Behind each steered wheel of a small robot, a cable climbs an open groove in the wheel's supporting leg. Cover the groove, and keep the cable's plug from working out of the axle.

Datum: the leg's flat back, its centre line, and heights from the axle's centre.

- Leg: 54 mm wide, top at 79.5 mm. The groove is 8 mm wide and runs up from the axle's centre.
- Plug: 11 mm across, on the axle's centre, 0.4 mm below the leg's back.
- Two M4 threads at ±12 mm, 49.5 mm up.
- Four axle screws at ±11.5 mm both ways, heads 8.5 mm across and 5 mm high; they must stay reachable.
- The leg turns about an upright axis 55 mm in front of its back. A fixed motor stands 69 mm from that axis; nothing may touch it.
- Floor dirt and dripping water.
- 1,600 a year, removed whenever a wheel comes off.

Everything to be covered lies in one plane, so a flat plate does the job: 2 mm mild steel, laser-cut, tumbled and powder coated, with no bend.

The main field is 40 x 56 mm and centred on the two M4 screws. It covers the groove from 21.5 to 77.5 mm above the axle and stays above the heads of the upper axle screws.

From there a tongue runs down to the plug. Between the screw heads there is 14.5 mm; the tongue is 11 mm wide and keeps 1.75 mm on each side. Its round end reaches 5.5 mm below the axle's centre, so it covers the whole plug, which can then move back only 0.4 mm. The axle screws stay open to the key.

The outer corners pass about 60 mm from the turning axis, well inside the 69 mm to the motor.

The part in FreeCAD (millimetres):

```python
"""Cable guard. Covers the groove; its tongue reaches down between the axle screws and keeps the wheel's plug in.

The origin is on the leg's back, midway between the two M4 screws; +y points down to the axle, +z away from the leg.
TYRE_R and GUARD_Z are the heights of the axle and of the M4 screws above the floor.
"""

import FreeCAD as App
import Part
from FreeCAD import Vector

TYRE_R = 62.5
THIN_T = 2
GUARD_Z, GUARD_W, GUARD_H, GUARD_SCREW_X, GUARD_TONGUE = 112, 40, 56, 12, 11

plate = Part.makeBox(GUARD_W, GUARD_H, THIN_T, Vector(-GUARD_W / 2, -GUARD_H / 2, 0))
plate = plate.makeFillet(5, [e for e in plate.Edges if e.BoundBox.ZLength > THIN_T / 2])

r = GUARD_TONGUE / 2
end_y = GUARD_Z - TYRE_R
sides = Part.makePolygon([Vector(-r, end_y, 0), Vector(-r, 0, 0), Vector(r, 0, 0), Vector(r, end_y, 0)])
tip = Part.Arc(Vector(r, end_y, 0), Vector(0, end_y + r, 0), Vector(-r, end_y, 0)).toShape()
tongue = Part.Face(Part.Wire(sides.Edges + [tip])).extrude(Vector(0, 0, THIN_T))

guard = plate.fuse(tongue).removeSplitter()
for x in (-GUARD_SCREW_X, GUARD_SCREW_X):
    guard = guard.cut(Part.makeCylinder(2.25, THIN_T + 2, Vector(x, 0, -1)))

result = guard
Part.show(result)
```
